- Connects a tube mixer's paddle to its motor coupling, and pulls out of it when the paddle is removed.
- Datum: the paddle's edge on the motor side.
- Paddle: 1.2 mm sheet centred on the axis; 3.1 mm holes 6 and 18 mm inside the edge, for M3 x 5 screws from the back on 0.8 washers.
- Coupling: its mouth is 10 mm outside the edge, with a bore 8 across and 6.5 deep. The flat floor sets the paddle's position. A slot 2.6 wide and 5 deep crosses the mouth; the outside is 18 across.
- A bought 2.5 x 16 pin (ISO 2338) transmits the torque.
- Torque 0.35 N m, and 1.2 N m should the motor's current limit fail; 12 N across the axis, 10 N of thrust.
- Water and ethanol.
- Yearly need: 3,000.

The end must bottom in the coupling, so its length is fixed: 10 + 6.5 = 16.5 mm beyond the paddle. The last 8 mm are turned to 7.9, to slip into the 8 mm bore by hand, with a 0.5 chamfer to find it.

The cross pin sits 3.5 mm from the tip. Seated, its far side is then 4.25 mm inside the mouth, short of the slot's 5 mm floor, so the stub's end takes the thrust and not the pin. The hole is 2.48, a press fit for the 2.5 pin. At 1.2 N m each end of the pin pushes with about 1200 / 12 = 100 N.

On the paddle's side 25 mm of the 8 mm bar is milled to 3.4 thick, which puts the sheet on the axis, and has two M3 holes. 303 stainless turns and taps cleanly and needs no coating.

The part in OpenSCAD (millimetres):

```openscad
// Drive stub.

$fn = 96;

PADDLE_X = -37.5;
PADDLE_L = 334;
SHEET = 1.2;
STUB_D = 8;
LAP = 25;
STUB_HOLES = [6, 18];
M3 = 3;
CHAMFER = 0.5;
COUPLING_X = 139.5;
SOCKET_L = 6.5;
SPIGOT_D = 7.9;  // the drive stub's end
SPIGOT_L = 8;
DRIVE_L = COUPLING_X + SOCKET_L - (PADDLE_X + PADDLE_L / 2);
PIN_HOLE = 2.48;
PIN_Z = DRIVE_L - 3.5;
eps = 0.01;

// A stub's end is milled to half, so that the paddle lies on the axis; z = 0 is the paddle's edge.
module lapped() {
    difference() {
        children();
        translate([-STUB_D / 2 - eps, -SHEET / 2, -LAP - eps])
            cube([STUB_D + 2 * eps, STUB_D, LAP + eps]);
        for (z = STUB_HOLES)
            translate([0, 0, -z])
                rotate([90, 0, 0])
                    cylinder(d = M3, h = STUB_D);
    }
}

module blank() {
    difference() {
        rotate_extrude()
            polygon([
                [0, -LAP],
                [STUB_D / 2 - CHAMFER, -LAP],
                [STUB_D / 2, -LAP + CHAMFER],
                [STUB_D / 2, DRIVE_L - SPIGOT_L],
                [SPIGOT_D / 2, DRIVE_L - SPIGOT_L],
                [SPIGOT_D / 2, DRIVE_L - CHAMFER],
                [SPIGOT_D / 2 - CHAMFER, DRIVE_L],
                [0, DRIVE_L]
            ]);
        translate([0, 0, PIN_Z])
            rotate([90, 0, 0])
                cylinder(d = PIN_HOLE, h = 2 * STUB_D, center = true);
    }
}

lapped() blank();
```
